A small timing belt in a combat robot is tensioned by a roller on its back. The roller is two 685 ball bearings side by side (5 × 11 × 5), held by an M5 screw. This part carries them out from the motor bracket into the belt's plane.

- The belt's centre, and so the joint between the two bearings, is 17.8 mm from the bracket's face.
- The M5 screw passes through a slot in the bracket, 5.3 wide and 9.3 long. This part stands over the slot and is clamped by the screw.
- It may touch only the bearings' inner rings, 6.9 across; the outer rings turn fast.
- The roller bears on the belt's slack run, so its side load stays below the belt's 60 N peak pull.
- Two a year.

The length follows from the belt: 17.8 less one 5 mm bearing is 12.8 mm. Everything else is a plain spacer, turned from aluminium bar in little time and light.

The body is 12 mm across. On the 5.3 slot that leaves more than 3 mm of bearing surface on each side, so the screw can clamp it firmly wherever the roller is set. At the other end a nose 6.8 across and 0.5 long touches the inner ring only, and keeps the body clear of the shields and the outer ring. The bore is 5.1, close on the M5 screw, so that the bearings stay in line with the post. The body's edges are broken by 0.2.

The part in CadQuery (millimetres):

```python
"""Tensioner post."""

import math
import cadquery as cq

PLATE_T = 10  # side plates and brackets
PLATE_GAP = 26
SHIM_T = 0.5
FLOAT = 0.1  # end float at each shim and thrust bearing
SHIM_ROOM = SHIM_T + FLOAT
FAR_PLATE_Y = PLATE_T + PLATE_GAP
MOTOR_BRACKET_Y = FAR_PLATE_Y + PLATE_T + SHIM_ROOM
PULLEY_GAP = 1  # from each side plate
PULLEY_Y = PLATE_T + PULLEY_GAP
LAYER = 0.2
PITCH = 5
PITCH_LINE = 0.57
ARM_PULLEY_TEETH = 24
ARM_BELT_W = 9
MOTOR_BELT_W = 8
MIDDLE_FLANGE_R = 20.2
FLANGE_T, FLANGE_RIM, FLANGE_SLOPE = 1.8, 0.6, 0.75  # upper flanges are coned, so that they print unsupported
BELT_PLAY = 0.8
ARM_TRACK, MOTOR_TRACK = ARM_BELT_W + BELT_PLAY, MOTOR_BELT_W + BELT_PLAY
ROLLER_W = 5
COLLAR_D = 12
COLLAR_NOSE_D = 6.8
COLLAR_NOSE = 0.5
COLLAR_BORE = 5.1
COLLAR_EDGE = 0.2
TENSIONER_ROLLERS = 2


def pitch_radius(teeth):
    return teeth * PITCH / (2 * math.pi)


def cone_height(flange_r, teeth):
    return LAYER * round((flange_r - pitch_radius(teeth) + PITCH_LINE) * FLANGE_SLOPE / LAYER)


DRIVEN_START = FLANGE_T + ARM_TRACK + cone_height(MIDDLE_FLANGE_R, ARM_PULLEY_TEETH) + FLANGE_RIM
MOTOR_BELT_Y = PULLEY_Y + DRIVEN_START + MOTOR_TRACK / 2
POST_L = round(MOTOR_BRACKET_Y - MOTOR_BELT_Y - TENSIONER_ROLLERS * ROLLER_W / 2, 1)
length = POST_L

spacer = (
    cq.Workplane("XY")
    .circle(COLLAR_D / 2)
    .extrude(length - COLLAR_NOSE)
    .edges("%CIRCLE")
    .chamfer(COLLAR_EDGE)
    .faces(">Z")
    .workplane()
    .circle(COLLAR_NOSE_D / 2)
    .extrude(COLLAR_NOSE)
    .faces(">Z")
    .workplane()
    .hole(COLLAR_BORE)
)

result = spacer
```
